- Feeds current to a lamp drum through its trunnion and, by its pressure, keeps the drum at any angle.
- Datum: the trunnion's axis; "back" is toward the wires.
- It lies in a channel 2.6 wide whose floor is 3.6 below the axis.
- A peg 1.3 across stands 12 back. Two bosses, 3.3 across, nip the part there at the axis's height.
- Lamp on: it touches a brass strip, 2 wide, whose flat lower face lies 2.3 below the axis. Lamp off: it rides on bare plastic of 2.5 radius.
- The trunnion turns in a bore 5.3 across, in which the part lifts it by 0.15. Heights here are for a centred trunnion.
- Force: about 2 N upward; current 15 mA.
- A wire is soldered on behind the peg.
- Two per product: 200,000 a year.

With only 2.6 mm of channel, the spring has to be thin and strong, so I use 301 stainless spring strip, 0.3 mm thick and 2.3 mm wide, stamped, bent and nickel-plated for soldering and contact.

A flat foot, 5.5 mm long, has a 1.5 mm hole for the peg. The strip then steps down through two 50° bends to a straight toe, 9 mm long, whose top lies 2.3 mm below the axis. The toe runs on 2.9 mm past the axis, so strip and plastic both meet a flat face and never an edge.

From the bosses to the axis is 10.3 mm, and the step makes the strip longer than that, which gives about 2.3 N/mm, so 2 N takes roughly 0.9 mm of deflection. The trunnion also rises 0.15 mm in its bore, so the die bends the toe up about 1 mm further than drawn to provide it. The bare plastic bends it 0.2 mm more, which adds 0.5 N, so the stress at the nip reaches 2.5 x 10.3/0.0345 = 750 MPa, which hard 301 carries.

The model, in OpenSCAD:

```openscad
/*
Pivot contact. Presses its trunnion up with about 2 N, which also holds the drum at any angle.

X = 0 is the wire end, 15.5 behind the trunnion's axis, and X runs forward; Z = 0 is the axis's height.
The toe is drawn held down, as under a centred trunnion.
*/

$fn = 96;
eps = 0.01;

STRIP_Z = -2.3;

// pivot contact
BRUSH_T = 0.3;
BRUSH_W = 2.3;
BRUSH_R = 1.8;
BRUSH_BEND = 50;
BRUSH_FOOT = 5.5;
BRUSH_TOE = 9;
BRUSH_END = 15.5;
BRUSH_PEG_Y = 12;
BRUSH_PEG_D = 1.5;

run = sin(BRUSH_BEND);
fall = 1 - cos(BRUSH_BEND);
inner = BRUSH_R;
outer = BRUSH_R + BRUSH_T;

// Foot, slope and toe of a pivot contact whose toe lies under the lamp strip.
drop = BRUSH_T / 2 - STRIP_Z - (inner + outer) * fall;
foot = BRUSH_FOOT;
slope = drop / run;
toe = BRUSH_TOE;

// centres of the two bends
upper_bend = [foot, BRUSH_T / 2 - outer];
lower_bend = [foot + (inner + outer) * run + slope * cos(BRUSH_BEND), STRIP_Z + inner];

function arc(centre, r, from, to) =
    let (n = ceil($fn * abs(to - from) / 360))
    [for (i = [0:n])
        let (a = from + (to - from) * i / n)
        centre + r * [cos(a), sin(a)]];

module brush_profile() {
    polygon(concat(
        // upper edge, foot to toe
        [[0, BRUSH_T / 2]],
        arc(upper_bend, outer, 90, 90 - BRUSH_BEND),
        arc(lower_bend, inner, 270 - BRUSH_BEND, 270),
        [[lower_bend.x + toe, STRIP_Z]],
        // lower edge, toe to foot
        [[lower_bend.x + toe, STRIP_Z - BRUSH_T]],
        arc(lower_bend, outer, 270, 270 - BRUSH_BEND),
        arc(upper_bend, inner, 90 - BRUSH_BEND, 90),
        [[0, -BRUSH_T / 2]]
    ));
}

module brush() {
    difference() {
        rotate([90, 0, 0])
            linear_extrude(height = BRUSH_W, center = true)
                brush_profile();
        // peg hole
        translate([BRUSH_END - BRUSH_PEG_Y, 0, 0])
            cylinder(d = BRUSH_PEG_D, h = BRUSH_T + 2 * eps, center = true);
    }
}

brush();
```
